A plate is needed to press a 50 mm wide toothed belt into its anchor, so that the teeth cannot climb out under 3.8 kN of pull. The anchor is 76 mm wide and 48 mm long, with a flat rib along each side from 25.7 mm off the belt's middle outward. The uncompressed belt's back stands 2.2 mm above these ribs. Four M6 screws pass through the anchor into the beam beneath: 30 mm to each side of the belt's middle, and 16 mm to one end and 3 mm to the other from the anchor's middle. An 80 mm roller running on the belt's back can stop with its axis 20 mm beyond the anchor's end nearer the 16 mm screws. 200 a year, for use indoors.

If the plate rested on the belt alone, the screws would lose their tension as the belt's plastic creeps. So it has a 2 mm lip along each side. The belt stands 2.2 mm high, so it is squeezed by 0.2 mm and then the lips seat on the anchor's ribs. From there the screws clamp metal to metal.

The channel between the lips is 50.2 mm wide and also keeps the belt straight. Above it the plate is 5 mm thick, enough for the countersunk M6 heads to lie within it and just low enough for the roller, whose rim is 5.4 mm above the belt at the plate's end. In outline it matches the anchor, 76 x 48 mm, so every engaged tooth is covered.

I mill it from 6061 bar. The channel and the four countersunk holes are simple cuts, and the lip height, which sets the squeeze, is held in the same material as the anchor.

The part in CadQuery (millimetres):

```python
"""Root clamp."""

import cadquery as cq

CLEARANCE = {3: 3.4, 4: 4.5, 5: 5.5, 6: 6.6, 8: 9, 10: 11, 12: 13.5}  # ISO 273

BELT_W = 50
CLAMP_L = (64, 48)
CLAMP_ROWS = ((-20, 20), (-16, 3))
CLAMP_W, CLAMP_T, CLAMP_LIP, CLAMP_HOLES = 76, 5, 2, 30

length = CLAMP_L[1]
rows = CLAMP_ROWS[1]

part = (
    cq.Workplane("XY", origin=(0, 0, -CLAMP_LIP))
    .rect(CLAMP_W, length)
    .extrude(CLAMP_LIP + CLAMP_T)
    .edges("|Z")
    .fillet(3)
)

# two lips guide the belt, and seat on the anchor once it is squeezed
part = part.cut(
    cq.Workplane("XY", origin=(0, 0, -CLAMP_LIP))
    .rect(BELT_W + 0.2, length)
    .extrude(CLAMP_LIP)
)

part = (
    part.faces(">Z")
    .workplane(origin=(0, 0, 0))
    .pushPoints([(x, y) for x in (-CLAMP_HOLES, CLAMP_HOLES) for y in rows])
    .cskHole(CLEARANCE[6], 2 * 1.12 * 6, 90)
)

result = part
```
